Two AA-size cells keep a robot's position counts alive while it is switched off. They lie on a circuit board at the back of the foot, among coolant and swarf, and need a removable cover that keeps out spray to IP65.

Take the board's centre as datum. The board is 88 × 70 mm and 1.6 thick, and stands 6 mm off a flat steel plate 6 mm thick. The cells, 14.5 mm in diameter, sit in holders on top. Their lead leaves backward through the plate. Four M4 threads go through the plate at x ±51, y ±42; the two at x −51 open into a closed box behind it, which holds the sockets' bare 400 V wiring. A socket's flange begins at x −61. Two 11 mm screw washers sit at x 57, y ±55.

Fitters open it every few years. We build 150 robots a year.

The cover is a box of 112 × 94 × 30 mm, milled from 6061 flat bar; 150 a year would not repay a die. Its edge stays 5 mm from the socket's flange.

The walls are 10 mm thick, so the screws run down inside them and no hole opens into the cavity. The 4.5 mm holes pass the full 30 mm at the corners, and M4 × 35 screws take 5 mm of the plate's thread. They stand outside the gasket, where spray could creep down them into the wiring behind the plate, so they go in with thread sealant, fresh each time the cover is opened.

The cavity is 92 × 74 mm, 2 mm clear of the board's sides. Under a 3 mm roof it is 27 deep, which leaves 27 − 7.6 = 19.4 mm above the board for cells and holders. Its 5 mm corners suit an ordinary end mill.

A step 4 mm wide and 1.6 deep round the inner rim takes a 2 mm gasket. The rim itself seats on the plate, so the gasket cannot be overtightened. Tumbling takes off the sharp edges before powder coating.

The part in FreeCAD (millimetres):

```python
"""Battery cover."""

import FreeCAD as App
import Part
from FreeCAD import Vector

CLEAR = {3: 3.4, 4: 4.5, 5: 5.5, 6: 6.6, 8: 9, 10: 11, 12: 13.5, 16: 17.5}

size = (112, 94)
height = 30
wall = 10
roof = 3
corner = 5

GASKET_WIDTH = 4
GASKET_REBATE = 1.6
HATCH_SCREWS = [(x * (size[0] - wall) / 2, y * (size[1] - wall) / 2) for x in (-1, 1) for y in (-1, 1)]


def outline(z, inset, r, depth):
    """A block with rounded upright edges, set in from the outside of the cover."""
    u, v = (s / 2 - inset for s in size)
    block = Part.makeBox(2 * u, 2 * v, depth, Vector(-u, -v, z))
    upright = [e for e in block.Edges if e.BoundBox.ZLength > depth / 2]
    return block.makeFillet(r, upright)


def hatch():
    """A milled cover with a gasket in its rim; its z runs from the roof to the rim."""
    cover = outline(0, 0, corner, height)
    pocket = outline(roof, wall, corner, height)
    gasket = outline(height - GASKET_REBATE, wall - GASKET_WIDTH, corner + GASKET_WIDTH, GASKET_REBATE + 1)
    screws = [Part.makeCylinder(CLEAR[4] / 2, height + 2, Vector(x, y, -1)) for x, y in HATCH_SCREWS]
    cover = cover.cut(pocket).cut(gasket)
    for screw in screws:
        cover = cover.cut(screw)
    return cover.removeSplitter()


result = hatch()
Part.show(result)
```
